We need a cross-member for a robot stand that straddles a conveyor. It ties two upright legs together low down, so that the frame doesn't rack when the robot swings.

- The legs are 120 x 120 mm steel box section with 6 mm walls and 9 mm outer corners. They stand upright, with their facing sides 350 mm apart.
- The member's centreline lies 380 mm above the floor, on the legs' centre plane.
- It must not stand out past the legs' 120 mm width, because the conveyor passes beside it.
- When the swivel drive is at its peak, each end takes about 1.5 kNm of bending in the vertical plane.
- The hall is damp and dusty. The stand is never taken apart.

We build 2,000 of these a year.

The ends must carry bending into the legs, so this is a welded joint and the member should be weldable steel. I use S235 box section, 120 x 120 x 6 like the legs, sawn square to 350 mm and then bevelled at both ends.

A lighter section, 80 x 80 x 4, looks strong enough at first. Its section modulus is (80⁴ - 72⁴) / 12 / 40 = 29,300 mm³, so 1.5 kNm gives 51 MPa. That is well under the steel's yield of 235 MPa. But the drive pushes one way to start a swing and the other way to stop it, so the stress at the welds ranges over 102 MPa. A fillet weld round a tube's end bears a range of only about 40 MPa over two million swings, so the ends of that rail would crack in service. At 120 x 120 x 6 the section modulus is (120⁴ - 108⁴) / 12 / 60 = 99,000 mm³, which brings the range down to 30 MPa. That is less than even a fillet weld bears, and these ends are welded right through. Their 5 mm bevel leaves a nose of 1 mm, which the first run melts.

At 120 mm wide it is flush with the leg, so its side walls end over the leg's 9 mm corners. The weld must also fill the grooves at those corners, and is ground flush there so that it doesn't stand out toward the conveyor.

Welded all round, the tube is shut at both ends. A 6 mm hole in one side, 100 mm from an end, lets hot air out so that it can't blow through the last of the weld. If the hole stayed open, the hall's damp would rust the bare inside. Once the rail has cooled, the hole is therefore welded shut and ground flush, before painting. The rail is painted with the finished stand.

The model, in build123d:

```python
"""Rail. It runs along x from one leg's face at x = 0, with z up. Its centreline, 380 above the floor, is at y = z = 0."""

import math
from collections import namedtuple
from build123d import *

X = Vector(1, 0, 0)
Y = Vector(0, 1, 0)
STOCK = 3  # on cast faces that are machined
LEAD_IN = 0.6
DRILL_POINT, DOT_POINT = 140, 118
PITCH = {3: 0.5, 4: 0.7, 5: 0.8, 6: 1, 8: 1.25, 10: 1.5, 12: 1.75, 16: 2, 20: 2.5}
FINE_PITCH = {16: 1.5, 18: 1}  # of fine threads, by diameter
STAND_Y = 295
BEAM_WIDE = 120
RAIL = 120
RAIL_WALL = 6
RAIL_CORNER = 9
BEVEL = 5  # round both ends, to weld them right through; it leaves a nose of 1
VENT, VENT_AT = 6, 100  # welded shut once the rail has cooled, before painting
RAIL_LENGTH = 2 * (STAND_Y - BEAM_WIDE)


def across(way, level=0):
    """The plane square to an axis, with its sketch in (x, y), (x, z) or (y, z)."""
    if abs(way.Z):
        return Plane.XY.offset(level)
    return Plane.XZ.offset(-level) if abs(way.Y) else Plane.YZ.offset(level)


def aimed(at, way, spin=0):
    """The place of a round piece whose z points along way."""
    return Plane(Vector(at), x_dir=Y if abs(way.X) > 1e-6 else X, z_dir=way).location * Rot(0, 0, spin)


def corners(length, width, u=0, v=0):
    return [(u + a * length / 2, v + b * width / 2) for a, b in ((-1, -1), (1, -1), (1, 1), (-1, 1))]


Facing = namedtuple("Facing", "outline way rise island", defaults=(STOCK + 1, ()))
Bore = namedtuple("Bore", "at way d depth fit rise", defaults=(False, STOCK + 1))
Holes = namedtuple("Holes", "kind points way d depth rise fine", defaults=(0, False))  # kind: drill, tap, ream, seat or dot
Groove = namedtuple("Groove", "at way bore d width")  # in a bore, from at toward way
Backing = namedtuple("Backing", "at way d cutter width arcs")  # the far side of a flange, faced down to d with a disc; all round if it has no arcs
LOW = (Align.CENTER, Align.CENTER, Align.MIN)
CUT = Mode.SUBTRACT


def outline(plane, points, corner=0, inset=0):
    with BuildSketch(plane) as sketch:
        turning = sum(a[0] * b[1] - a[1] * b[0] for a, b in zip(points, [*points[1:], points[0]]))
        Polygon(*(points if turning > 0 else points[::-1]), align=None)
        if inset:
            offset(amount=-inset, kind=Kind.INTERSECTION)
        if corner:
            fillet(sketch.vertices(), corner)
    return sketch.sketch


def prism(way, points, start, end, corner=0, inset=0, mode=Mode.ADD):
    extrude(outline(across(way, start), points, corner, inset), end - start, dir=way, mode=mode)


def rod(at, way, diameter, length, edge=0, mode=Mode.ADD):
    with BuildPart(mode=Mode.PRIVATE) as boss:
        Cylinder(diameter / 2, length, align=LOW)
        if edge:
            fillet(boss.edges().filter_by(GeomType.CIRCLE), edge)
    add(boss.part.moved(aimed(at, way)), mode=mode)


def spun(profile):
    """A profile of (radius, z), turned about z."""
    return Solid.revolve(Face(Wire.make_polygon([(r, 0, z) for r, z in profile])), 360, Axis.Z)


def pitch_of(holes):
    return (FINE_PITCH if holes.fine else PITCH)[holes.d]


def pilot_drill(holes):
    """Diameter and depth of the drill that goes before a tap or a reamer."""
    if holes.kind == "tap":
        return round(holes.d - pitch_of(holes) + 0.01, 1), holes.depth + 3 * pitch_of(holes)
    return (holes.d - 0.2, holes.depth + 1) if holes.kind == "ream" else (holes.d, holes.depth)


def swept(cut):
    """What the tools take away for one feature."""
    if isinstance(cut, Facing):
        return [Solid.extrude(Face(Wire.make_polygon(cut.outline), [Wire.make_polygon(cut.island)] if cut.island else []), cut.way * cut.rise)]
    r = cut.d / 2
    if isinstance(cut, Backing):
        if not cut.arcs:
            return [spun(corners(cut.cutter, cut.width, r + cut.cutter / 2, -cut.width / 2)).moved(aimed(cut.at, cut.way))]
        with BuildSketch(across(cut.way, cut.at.X), mode=Mode.PRIVATE) as paths:
            for start, end in cut.arcs:
                SlotArc(Edge.make_circle(r + cut.cutter / 2, start_angle=start, end_angle=end), cut.cutter)
        return [Solid.extrude(face, cut.way * -cut.width) for face in paths.sketch.faces()]
    if isinstance(cut, Groove):
        return [spun([(0, 0), (r, 0), (r, cut.width), (0, cut.width)]).moved(aimed(cut.at, cut.way))]
    if isinstance(cut, Bore):
        mouth = [(r + LEAD_IN + 0.2, 0.2), (r, -LEAD_IN)] if cut.fit else [(r, cut.rise)]
        return [spun([(0, mouth[0][1]), *mouth, (r, -cut.depth), (0, -cut.depth)]).moved(aimed(cut.at, cut.way))]
    drill, depth = pilot_drill(cut)
    tip = 0 if cut.kind == "seat" else drill / 2 / math.tan(math.radians((DOT_POINT if cut.kind == "dot" else DRILL_POINT) / 2))
    pilot = [(drill / 2, -cut.depth), (drill / 2, -depth)] if depth > cut.depth else []
    hole = spun([(0, cut.rise), (r, cut.rise), (r, -cut.depth), *pilot, (0, -depth - tip)])
    return [hole.moved(aimed(p, cut.way)) for p in cut.points]


def machine(cuts):
    for kind in (Facing, Backing, Bore, Groove, Holes):
        tools = [solid for cut in cuts if isinstance(cut, kind) for solid in swept(cut)]
        if tools:
            add(tools, mode=CUT)


length = RAIL_LENGTH
wide = RAIL
deep = RAIL
wall = RAIL_WALL
corner = RAIL_CORNER
mitred = False
cuts = ()

with BuildPart() as tube:
    prism(X, corners(wide, deep), -wide, length + wide, corner)
    prism(X, corners(wide, deep), -wide, length + wide, corner - wall, wall, CUT)
    split(bisect_by=Plane((0, 0, 0), z_dir=(1, -mitred, 0)))
    split(bisect_by=Plane((length, 0, 0), z_dir=(-1, -mitred, 0)))
    chamfer([edge for face in tube.faces().filter_by(Axis.X) for edge in face.outer_wire().edges()], BEVEL)
    rod((VENT_AT, wide / 2, 0), -Y, VENT, wall + 1, mode=CUT)
    machine(cuts)

result = tube.part
```
